A door closer's spindle comes up through a 35 mm round boss on its aluminium body. We need the cap that closes this opening and carries the upper bearing. The body will be cut to suit it.

Heights are from the boss's face. The spindle's journal is 14 mm and runs in a 14x20x12 drawn-cup needle bearing. A 22 mm thrust washer lies round the spindle with its top face 9.5 mm below, and the cap holds it down. The washer and the 20.2 mm gear go in through the same opening first. The arm's 29 mm hub turns with its underside 9.5 mm above.

The gear pushes the bearing sideways with up to 3.2 kN, and the spindle must stay true to a lower bearing in the body. Oil must not escape round the spindle or the cap. Volume is 50,000 a year.

The opening has to pass a 22 mm washer, so the cap screws in with an M25x1 thread. A thread alone doesn't centre well enough for a gear, so a 25.97 mm pilot above it locates the cap in a 26 mm bore and passes the side load to the body.

It is turned from 6061-T6 bar, which lets bearing seat, pilot and seal bore be cut true to each other. The bearing presses into a 19.97 mm seat that starts at the nose, and the nose itself holds down the washer.

Above the bearing, a 16.4 mm bore takes a 14x1.5 O-ring on the spindle, under a 14.5 mm lip. The flange's flat underside, 32 mm across, closes on a ring seal let into the boss.

The top is 8.5 mm up, 1 mm below the arm's hub. Two 3 mm holes take a pin spanner, and a relief between thread and pilot lets the threading tool run out.

The model, in CadQuery:

```python
"""Bearing cap."""

from math import radians, tan
import cadquery as cq

BOSS_TOP = 27
CAP_THREAD = 25
PILOT_D = 26
BEARING_D = 20
BEARING_L = 12
BEARING_Z = 17.5
BEARING_SEAT_D = BEARING_D - 0.03
SEAL_D, SEAL_L, LIP_D = 16.4, 2, 14.5  # gland for O-ring 14x1.5
CAP_D, CAP_H, CAP_SEAT_D, CAP_LAND = 33, 8.5, 32, 0.8


def drilled(d, depth):
    """A hole along -z from the origin, ending in a 118 degree point."""
    point = d / 2 / tan(radians(59))
    return (
        cq.Workplane("XZ")
        .polyline([(0, 0), (0, -depth - point), (d / 2, -depth), (d / 2, 0)])
        .close()
        .revolve(360, (0, 0, 0), (0, 1, 0))
    )


CAP_NOSE = BEARING_Z - BOSS_TOP
CAP_PILOT_D, CAP_NECK_D, CAP_NECK = PILOT_D - 0.03, 23.6, (3.5, 5)
CAP_SPANNER = (12.5, 3, 4)  # radius, drill, depth

seat, neck, thread, pilot = (d / 2 for d in (BEARING_SEAT_D, CAP_NECK_D, CAP_THREAD, CAP_PILOT_D))
gland = CAP_NOSE + BEARING_L
cap = (
    cq.Workplane("XZ")
    .polyline([
        (seat + 0.3, CAP_NOSE), (neck, CAP_NOSE), (thread, CAP_NOSE + thread - neck),
        (thread, -CAP_NECK[1]), (neck, -CAP_NECK[1]), (neck, -CAP_NECK[0]),
        (pilot - 0.3, -CAP_NECK[0]), (pilot, 0.3 - CAP_NECK[0]), (pilot, 0),
        (CAP_SEAT_D / 2, 0), (CAP_SEAT_D / 2, CAP_LAND), (CAP_D / 2, CAP_LAND),
        (CAP_D / 2, CAP_H - 0.5), (CAP_D / 2 - 0.5, CAP_H), (LIP_D / 2, CAP_H),
        (LIP_D / 2, gland + SEAL_L), (SEAL_D / 2, gland + SEAL_L),
        (SEAL_D / 2, gland), (seat, gland), (seat, CAP_NOSE + 0.3),
    ])
    .close()
    .revolve(360, (0, 0, 0), (0, 1, 0))
)
for x in (CAP_SPANNER[0], -CAP_SPANNER[0]):
    cap = cap.cut(drilled(*CAP_SPANNER[1:]).translate((x, 0, CAP_H)))

result = cap
```
